Two of these plates, one on each side, form the shin of a 4.2 kg walking robot. From the ankle axis, the knee axis is 105 mm up; at each the plate meets a 28 mm disc with eight M2.5 threads on a 22 mm circle and a centre screw within 10 mm. The thigh has a plate in the same plane, 28 mm wide, ending 23 mm above the knee axis with 4 mm corners, and the knee must fold back by 135 degrees without the two meeting. Either drive peaks at 5.5 N m, which one plate may have to carry alone. A 3.5 mm lead runs down the shin and needs holding near mid-length. Sixteen a year.

Folding decides this outline. At 135 degrees the thigh plate's rear corner comes down behind the knee, about 79 mm above the ankle, where a straight strip would be in its way. A hollow of 16 mm radius, centred 78 mm up and 23 mm back, clears that corner by about 1 mm. Its ends are rounded by 3 mm. Below it the plate swells rearward to a calf, 38 mm wide.

The hollow leaves a waist 21 mm wide. With 3 mm of 6061-T6 the section there is 3 x 21² / 6 = 220 mm³, and 5,500 N mm gives 25 MPa, which leaves a wide margin for falls.

The plate is flat, so it is laser-cut. The two bolt circles are drilled in a jig, and the plate is anodised. Two 3 mm holes, 8 mm apart and 66 mm up, take a cable tie for the lead. One outline serves all four places.

The part in FreeCAD (millimetres):

```python
"""Shin plate."""

import math
import FreeCAD as App
import Part
from FreeCAD import Vector

SHIN = 105
PLATE = 3
CLEAR = {2: 2.2, 2.5: 2.7, 3: 3.4, 4: 4.5}  # clearance holes by thread
LARGE = dict(horn=28, circle=22, eye=10, m=2.5)
HORN_BOLTS = 8
CALF_BACK, CALF_Z, CALF_R = 14, 54, 10
KNEE_RELIEF = (23, 78, 16)  # back, up and radius of the hollow that the thigh folds into
TIE_HOLE = 3
TIE_SPAN = 8
SHIN_TIE_Z = 66


def belt(*circles):
    """The outline of a belt round circles (x, y, radius), listed anticlockwise."""
    following = circles[1:] + circles[:1]
    outs = [math.atan2(yb - ya, xb - xa) - math.acos((ra - rb) / math.hypot(xb - xa, yb - ya))
            for (xa, ya, ra), (xb, yb, rb) in zip(circles, following)]

    def point(circle, turn):
        x, y, r = circle
        return Vector(x + r * math.cos(turn), y + r * math.sin(turn), 0)

    edges = []
    for a, b, out, next_out in zip(circles, following, outs, outs[1:] + outs[:1]):
        start, end = point(a, out), point(b, out)
        middle = out + (next_out - out) % (2 * math.pi) / 2
        edges.append(Part.LineSegment(start, end).toShape())
        edges.append(Part.Arc(end, point(b, middle), point(b, next_out)).toShape())
    return Part.Face(Part.Wire(edges))


def holes(points, d):
    return [Part.makeCylinder(d / 2, PLATE + 2, Vector(x, y, -1)) for x, y in points]


def tie_holes(x, y):
    return holes([(x - TIE_SPAN / 2, y), (x + TIE_SPAN / 2, y)], TIE_HOLE)


def horn_bolts(size):
    turns = [math.radians((k + 0.5) * 360 / HORN_BOLTS) for k in range(HORN_BOLTS)]
    return [(size["circle"] / 2 * math.cos(turn), size["circle"] / 2 * math.sin(turn)) for turn in turns]


def horn_holes(size, x=0, y=0):
    """The bolt circle of a horn or idler, and the eye for its centre screw."""
    bolts = [(x + bx, y + by) for bx, by in horn_bolts(size)]
    return holes([(x, y)], size["eye"]) + holes(bolts, CLEAR[size["m"]])


r = LARGE["horn"] / 2
outline = belt((0, 0, r), (CALF_BACK, CALF_Z, CALF_R), (0, SHIN, r))
plate = outline.extrude(Vector(0, 0, PLATE))
plate = plate.cut(holes([KNEE_RELIEF[:2]], 2 * KNEE_RELIEF[2])[0])

# the two upright edges where the hollow meets the outline
corners = [e for e in plate.Edges
           if abs(e.BoundBox.ZLength - PLATE) < 0.01
           and abs(math.hypot(e.CenterOfMass.x - KNEE_RELIEF[0], e.CenterOfMass.y - KNEE_RELIEF[1]) - KNEE_RELIEF[2]) < 0.01]
plate = plate.makeFillet(3, corners)

result = plate.cut(horn_holes(LARGE) + horn_holes(LARGE, 0, SHIN) + tie_holes(0, SHIN_TIE_Z))
Part.show(result)
```
